This part is the pivot on which a flapping wing's rocker swings. There is no room or mass for a shaft, and any play would show as wing error.

Set the datum on the swing axis and measure along the part. Stiff skins, 1.8 mm wide, are bonded to both faces: the fixed pair from -1.5 to -0.6 mm, the rocker's pair from +0.6 to +1.05 mm. The assembled stack is cut free along the skins' sides and the rocker's end, and that cut mustn't touch this part.

The rocker swings 32.5° each way at 330 Hz, and rests at 15° with the power off. Thrust along the part reverses and reaches 0.8 N, so it must not buckle. A flight lasts 1,000 s, in room air. Eighty are needed each year.

Two demands pull the thickness in opposite directions. A thick strip strains more as it bends; a thin one buckles.

I choose polyimide film, which bends elastically to about 3 %, at 0.075 mm. Over the 1.2 mm between the skins, 32.5° gives 0.075 × 0.567 / (2 × 1.2) = 1.8 %. The rest is reserve for the thrust. With rigid clamps the strip buckles at 4π² × 2,500 × 5.8e-5 / 1.2² = 4.0 N. Real clamps give less, so the margin over 0.8 N needs a test. At 0.050 mm the same sum gives only 1.2 N.

The film is 1.64 mm wide, 0.08 mm inside the skins on each side, and stops 0.08 mm short of the rocker's end. The final cut therefore passes clear of its edges, where a nick could start a tear.

It is a plain strip, laser-cut flat and flexed to 15° in assembly. Fatigue life is still to be proved.

The model, in FreeCAD:

```python
"""Main fixed film."""

import math

import FreeCAD as App
import Part
from FreeCAD import Vector

MAIN_FILM_T = 0.075  # the main linkage's film carries the actuator's thrust
BIAS = 15
FILM_MARGIN = 0.08  # a film is a tongue of its card, narrower than the skins: they bond to each other round it, and the release cut spares its edges

# The linkage's origin is the fixed flexure: x outward, y toward the input leaf.
width = 1.8  # along the flexures
film_t = MAIN_FILM_T
gap = 1.2  # the free length of the rocker's two flexures
radius = 3.4  # a flexure's, at rest
leaf = 0.9  # the fixed one
cheek = 0.45

nose = gap / 2 + cheek
film_w = width - 2 * FILM_MARGIN


def fixed_line(angle):
    """The fixed film's corners: leaf, flexure, cheek."""
    turn = App.Rotation(Vector(0, 0, 1), angle)
    return [Vector(-leaf - gap / 2, 0, 0), Vector(0, 0, 0), turn.multVec(Vector(nose - FILM_MARGIN, 0, 0))]


start, flexure, end = fixed_line(BIAS)
bend = math.radians(BIAS)
centre = flexure + Vector(-radius * math.tan(bend / 2), radius, 0)


def outward(angle):
    """The direction from the bend's centre to its arc, at that angle along the bend."""
    return Vector(math.sin(angle), -math.cos(angle), 0)


def side(offset):
    """One side of the film: its start, the bend's start, middle and end, and its end."""
    arc = [centre + outward(a) * (radius + offset) for a in (0, bend / 2, bend)]
    return [start + outward(0) * offset] + arc + [end + outward(bend) * offset]


outer = side(film_t / 2)
inner = side(-film_t / 2)

profile = Part.Wire([
    Part.LineSegment(outer[0], outer[1]).toShape(),
    Part.Arc(outer[1], outer[2], outer[3]).toShape(),
    Part.LineSegment(outer[3], outer[4]).toShape(),
    Part.LineSegment(outer[4], inner[4]).toShape(),
    Part.LineSegment(inner[4], inner[3]).toShape(),
    Part.Arc(inner[3], inner[2], inner[1]).toShape(),
    Part.LineSegment(inner[1], inner[0]).toShape(),
    Part.LineSegment(inner[0], outer[0]).toShape(),
])
profile.translate(Vector(0, 0, -film_w / 2))

result = Part.Face(profile).extrude(Vector(0, 0, film_w))
Part.show(result)
```
